Closing the back of a fibre plug, this V-0 body passes a 50 N cable pull plus 5.5 N of spring force to the front housing, and lets a thumb release the latch with 20 N at most. From the housing's nose face and axis, the socket is 3.3 mm across at 6.0 and 3.45 at 13.9, with side windows from 9.1 to 10.3, 2.3 tall, 1.4 mm slits in roof and floor from 4.9, and a neck open below -1.2 from 12.1, all in a housing 4.47 square outside; a 2.8 mm spring seats at 9.4, where a barrel's 45° end, 1.9 across, must stop and its 1.5 mm guide tube pass. A metal post, 3.1 across from 15.5 to 17.0 and 2.6 behind, is held here; the latch's 2.3 mm wide lever, topped at 7.15 at 13.4, must swing down 16°, ports stand 6.25 apart and reach 14.0 deep, and 600,000 are needed yearly.

I mould the body in PA6 V0 round the post, so the pull needs no further fastening. The plastic behind the post's collar bears 50 N on 2.24 mm², or 22 MPa.

The tapered spigot has 0.05 mm of play in the socket. Its end seats the spring, and a cone in its mouth stops the barrel. Two crescent barbs, 0.45 mm high, snap into the windows and carry 55.5 N at 30 MPa. A tongue and key stop it turning, and a shield 0.6 mm thick covers most of the lower slit.

The block is 5.2 mm wide, which leaves 1.05 mm between neighbouring plugs. From its rear edge rises the trigger: a leaf 3.3 mm wide and 0.45 mm thick with three thumb ribs. Its head narrows to 2.3 mm to follow the lever into a deep port, and a curved underside cams the lever down. Trigger and barbs draw sideways from the mould; one core pin forms the bore.

CAD program (CadQuery, mm):

```python
"""Rear body."""

import cadquery as cq

FRAME = 4.47
FRAME_R = 0.4
FRAME_L = 12.1
LEVER_W = 2.3
NOTCH_TOP = -1.2
SEAM_DEPTH = 0.1
PLAY = 0.1
LATCH_R = 0.3
WINDOW_X, WINDOW_L, WINDOW_H, SLIT_W = 9.1, 1.2, 2.3, 1.4
POCKET_END = 6.0
SOCKET_D = 3.3
SOCKET_MOUTH = 3.45
SLIT_X = 4.9
COLLAR_END = 4.6
TAIL_D = 1.9
STROKE = 1.25  # 0.5 by which a port pushes the ferrule back, 0.35 for the ears to swing past the port's ledge, the snap's play and a reserve
SPRING_FITTED = 4.8
BLOCK_X, BLOCK_END, BLOCK_W, BLOCK_H, BLOCK_R, EDGE = 14.0, 19.7, 5.2, 5.4, 0.9, 0.2
SPIGOT_PLAY, GUIDE_WAY, BARB_H, BARB_LAND, SHIELD_T = 0.05, 1.65, 0.45, 0.3, 0.6
TRIGGER_W, TRIGGER_T, TRIGGER_KNEE, TRIGGER_R, FLEX_L = 3.3, 0.45, 15.5, 1.2, 5.0
CAM = [(13.0, 7.55), (13.8, 7.15), (14.85, 5.1)]  # the trigger's underside, from its tip back
RIB_R, RIB_PITCH, RIBS = 0.25, 0.55, 3
POST_X, POST_D, ANCHOR_D, ANCHOR_L = 15.5, 2.6, 3.1, 1.5  # the anchor is knurled
HALF = FRAME / 2
HOUSING_L = BLOCK_X - PLAY
SPIGOT_X = COLLAR_END + SPRING_FITTED
TAIL_END = SPIGOT_X - STROKE
STEM_X = TAIL_END + (TAIL_D - GUIDE_WAY) / 2
BARB_X = WINDOW_X + WINDOW_L


def turned(*points):
    """An outline of (x, diameter) points, revolved about the plug's axis."""
    return cq.Workplane("XY").polyline([(x, d / 2) for x, d in points]).close().revolve(360, (0, 0, 0), (1, 0, 0))


def in_socket(x, play=0):
    """The point of the housing's tapered socket at x, or of what fits it with that play."""
    return x, SOCKET_D + (SOCKET_MOUTH - SOCKET_D) * (x - POCKET_END) / (HOUSING_L - POCKET_END) - play


def guide_way():
    """The rear body's bore, with the post's seat; its cone leads the guide tube in and stops the barrel."""
    return turned((SPIGOT_X, 0), (SPIGOT_X, TAIL_D), (STEM_X + STROKE, GUIDE_WAY), (POST_X, GUIDE_WAY),
                  (POST_X, ANCHOR_D), (POST_X + ANCHOR_L, ANCHOR_D), (POST_X + ANCHOR_L, POST_D),
                  (BLOCK_END, POST_D), (BLOCK_END, 0))


tip, root, barb = (in_socket(x, SPIGOT_PLAY) for x in (SPIGOT_X, BLOCK_X, BARB_X))

# Spigot, whose end seats the spring, with crescent barbs for the housing's windows
crescent = turned((SPIGOT_X, 0), (SPIGOT_X, tip[1] - 2 * BARB_H - EDGE), (BARB_X - BARB_LAND, barb[1]), barb, (BARB_X, 0))
spigot = (
    crescent.translate((0, BARB_H, 0))
    .union(crescent.translate((0, -BARB_H, 0)))
    .intersect(cq.Workplane("XY").box(2 * BARB_X, FRAME, WINDOW_H - PLAY))
    .union(turned((SPIGOT_X, 0), (SPIGOT_X, tip[1] - EDGE), in_socket(SPIGOT_X + EDGE, SPIGOT_PLAY), root, (BLOCK_X, 0)))
)

# Block, and the tongue and key that keep the housing from turning
block = (
    cq.Workplane("XY", origin=(BLOCK_X, 0, 0))
    .box(BLOCK_END - BLOCK_X, BLOCK_W, BLOCK_H, centered=(False, True, True))
    .edges("|X").fillet(BLOCK_R)
    .faces("<X").edges().chamfer(EDGE)
)
tongue = (
    cq.Workplane("XY", origin=(FRAME_L + PLAY, 0, -HALF))
    .box(BLOCK_X - FRAME_L, FRAME, NOTCH_TOP - PLAY + HALF, centered=(False, True, False))
    .edges("|X and <Z").fillet(FRAME_R)
)
key = cq.Workplane("XY", origin=(FRAME_L + PLAY, 0, 0)).box(
    BLOCK_X - FRAME_L, SLIT_W - PLAY, FRAME - 2 * SEAM_DEPTH, centered=(False, True, True)
)

# A shield that closes the lower slit against dust
shield = cq.Workplane("XY", origin=(SLIT_X, 0, SEAM_DEPTH - HALF)).box(
    BLOCK_X - SLIT_X, SLIT_W - PLAY, SHIELD_T, centered=(False, True, False)
)

# Trigger: a wide thin leaf with thumb ribs, and a head that cams the latch's nub down and follows the lever into the port's slot
foot, knee = cq.Vector(BLOCK_END - PLAY, BLOCK_H / 2), cq.Vector(TRIGGER_KNEE, CAM[0][1] + TRIGGER_T)
down = (foot - knee).normalized()
crotch = foot + cq.Vector(TRIGGER_T / down.y, 0)
bend = crotch - down * FLEX_L
trigger = (
    cq.Workplane("XZ", origin=(0, TRIGGER_W / 2, 0))
    .moveTo(*CAM[0])
    .threePointArc(CAM[1], CAM[2])
    .lineTo(bend.x, bend.y)
    .lineTo(crotch.x, crotch.y)
    .lineTo(crotch.x - 1, foot.y)
    .lineTo(foot.x, foot.y - TRIGGER_T)
    .lineTo(foot.x, foot.y)
    .lineTo(knee.x, knee.y)
    .lineTo(CAM[0][0], knee.y)
    .close()
    .extrude(TRIGGER_W)
)
for (x, z), radius in (
    ((knee.x, knee.y), TRIGGER_R),
    ((bend.x, bend.y), LATCH_R),
    ((crotch.x, crotch.y), EDGE),
    (CAM[-1], EDGE),
):
    trigger = trigger.edges("|Y").edges(cq.selectors.NearestToPointSelector((x, 0, z))).fillet(radius)

outward = cq.Vector(-down.y, down.x)
rib_centres = [knee + down * (RIB_PITCH * k) - outward * PLAY for k in range(1, RIBS + 1)]
ribs = (
    cq.Workplane("XZ", origin=(0, TRIGGER_W / 2, 0))
    .pushPoints([(p.x, p.y) for p in rib_centres])
    .circle(RIB_R)
    .extrude(TRIGGER_W)
)
head_sides = (
    cq.Workplane("XY", origin=(0, 0, BLOCK_H / 2))
    .polyline([
        (FRAME_L, LEVER_W / 2),
        (CAM[-1][0], LEVER_W / 2),
        (TRIGGER_KNEE, TRIGGER_W / 2),
        (TRIGGER_KNEE, TRIGGER_W),
        (FRAME_L, TRIGGER_W),
    ])
    .close()
    .extrude(knee.y)
    .mirror("XZ", union=True)
)
trigger = trigger.union(ribs).cut(head_sides)

result = (
    spigot.union(block)
    .union(tongue)
    .union(key)
    .union(shield)
    .union(trigger)
    .cut(guide_way())
)
```
